A rescue boat's lithium battery needs a watertight, flame-retardant box that can be lifted out through a hatch of 580 x 190 mm. Yearly need: 200.

Datum: centre of the box, on top of the two rubber pads that it stands on; x aft, z up.
- Contents: cells 200 x 120 x 65 mm centred at x -22, and a module 44 x 116 x 25 mm at x 100; together 3.1 kg, bonded to the floor, with sponge round the cells.
- Flat lid on a sponge seal, its underside at z 72. M3 screws at (±40, ±75), (±120, ±75) and (±137, 0).
- Two panel sockets, M16, through the aft end at y ±22, z 44.
- Chocks leave 256 x 132 mm clear at the foot.
- Two straps hold lid and box down. A drop gives 20 g.
- The boat may flood: IP67.

A deep tray with a flange all round is the natural shape for formed sheet, and it has no seam below the lid to leak. I use flame-retardant ABS, trimmed on the router and drilled in a jig. At 200 a year one buck is enough.

Inside, the floor is 250 x 126 mm: 3 mm beyond the cells on each side for sponge, and 3 mm at each end of cells and module. With 2 mm walls the foot is about 254 x 130 mm and drops between the chocks. It is 67 mm deep inside, 2 mm more than the cells.

The walls lean out 3 degrees, so the box leaves its buck. Corners of 12 mm and a rounded floor edge keep the sheet from thinning sharply.

The flange is 14 mm wide, for seal and screws. It makes the box 285 x 161 mm, which passes the hatch with 29 mm to spare across. The two socket holes are 16.2 mm, drilled square to the leaning wall.

The part in CadQuery (millimetres):

```python
"""Battery case. Its origin is the middle of the rim, 69 mm above the brief's datum; BATTERY_X and the heights from RAIL_TOP to POLE_Z count from the boat's nose and keel, where the datum lies at x 787, z 53."""

from math import cos, radians, sin, tan
import cadquery as cq

FORM_DRAFT = 10
FORM_R = 5
PLATE = 3
RAIL_TOP = 48
TRAY_TOP = RAIL_TOP + PLATE
BATTERY_X, TUB_L, TUB_W, TUB_H, TUB_R, TUB_WALL, TUB_DRAFT, TUB_FLANGE = 787, 250, 126, 67, 12, 2, 3, 14
TUB_SPREAD = round(TUB_H * tan(radians(TUB_DRAFT)), 1)
TUB_LIP_R = 3
TUB_PAD = 2
TUB_FLOOR = TRAY_TOP + TUB_PAD + TUB_WALL
TUB_RIM = TUB_FLOOR + TUB_H
TUB_SCREWS = [(x, side * 75) for x in (-120, -40, 40, 120) for side in (-1, 1)] + [(-137, 0), (137, 0)]
POLE_Y = 22
POLE_Z = 97


def buck(length, width, corner, height, grow=0, draft=FORM_DRAFT):
    """A drafted block with round edges, as sheet is formed over it; the sizes are those of its top."""
    spread = grow / cos(radians(draft)) + height * tan(radians(draft))
    outline = cq.Sketch().rect(length + 2 * spread, width + 2 * spread).vertices().fillet(corner + spread)
    return (
        cq.Workplane("XY")
        .placeSketch(outline)
        .extrude(height + grow, taper=draft)
        .faces(">Z")
        .edges()
        .fillet(FORM_R + grow)
    )


def pole(side):
    """The outer face of the battery case's aft wall at a socket."""
    out = cq.Vector(cos(radians(TUB_DRAFT)), 0, -sin(radians(TUB_DRAFT)))
    inner = cq.Vector(BATTERY_X + TUB_L / 2 + (POLE_Z - TUB_FLOOR) * tan(radians(TUB_DRAFT)), side * POLE_Y, POLE_Z)
    return cq.Plane(inner + out * TUB_WALL, (0, 1, 0), out)


def tub(grow=0):
    """The case's room, hanging from a plate over its rim at z = 0."""
    room = (
        cq.Workplane("XY", origin=(0, 0, -grow))
        .placeSketch(tub_outline(TUB_FLANGE))
        .extrude(5 + grow)
        .union(buck(TUB_L, TUB_W, TUB_R, TUB_H, grow, TUB_DRAFT).rotate((0, 0, 0), (1, 0, 0), 180))
    )
    underside = room.faces("|Z").faces(">Z[1]").val()
    return room.newObject(underside.innerWires()[0].Edges()).fillet(TUB_LIP_R - grow)


def tub_outline(grow):
    return (
        cq.Sketch()
        .rect(TUB_L + 2 * (TUB_SPREAD + grow), TUB_W + 2 * (TUB_SPREAD + grow))
        .vertices()
        .fillet(TUB_R + TUB_SPREAD)
    )


case = tub(TUB_WALL).cut(tub())
case = case.cut(cq.Workplane("XY").pushPoints(TUB_SCREWS).circle(3.4 / 2).extrude(-3))
for side in (-1, 1):
    socket = cq.Workplane(pole(side)).circle(16.2 / 2).extrude(-4)
    case = case.cut(socket.translate((-BATTERY_X, 0, -TUB_RIM)))

result = case
```
